Background: a lift's runway is an inverted steel trough, with a hydraulic cylinder inside. Removable strips close it from below. At one side each strip needs something to bolt to, because the trough's edge there folds outward into a ledge.

Requirements, measured from the trough's middle:
- The strip is 40 mm wide and fixed by an M8 bolt at 220 mm.
- The ledge's underside is 8 mm above the strip's top face. It is flat from 261.5 to 293.5 mm.
- The joint to the ledge is permanent; the bolt is undone when the cylinder needs new seals.
- Load: 125 N downward at the bolt, and the strip's pull as it keeps the trough's wall in place.
- Salt spray from tyres.
- Three per lift, 3,000 a year.

An 8 mm plate fills the step exactly: its top lies against the ledge and its underside is level with the strip's top face, so the strip bolts up flat without packing.

The lug is 40 mm wide like the strip and 90 mm long, from 200 to 290 mm. That gives 28.5 mm of flat contact under the ledge, with edges to weld along. The 9 mm hole is 20 mm from the inner end, which leaves 15.5 mm of steel beyond it.

The downward load is slight. 125 N acting 41.5 mm from the ledge's flat bends the lug to 12 MPa, so S235 is ample. It is laser-cut with its hole, and tumbled to take off the burr. Bolting it to its strip while it is welded puts the hole in the right place. It is painted with the runway.

CAD program (CadQuery, mm):

```python
"""Tie lug. Welded under the trough's ledge, with its strip (the tie) as the jig.
The origin is the middle of its underside, 245 mm from the trough's middle; +y points outward, +z up to the ledge."""

import cadquery as cq

RUNWAY_W = 508
RAIL_RISE = 8
TIE_W = 40
TIE_LAP = 36
TIE_PITCH = 440  # the power runway's ties are bolted, so that the cylinder drops out below
TIE_LUG_L = (RUNWAY_W - TIE_PITCH + TIE_W) / 2 + TIE_LAP
w = TIE_W
h = TIE_LUG_L
t = RAIL_RISE
holes = [(0, (TIE_W - TIE_LUG_L) / 2, 9)]

plate = cq.Workplane("XY").rect(w, h).extrude(t)
for x, y, d in holes:
    plate = plate.cut(cq.Workplane("XY").center(x, y).circle(d / 2).extrude(t))

result = plate
```
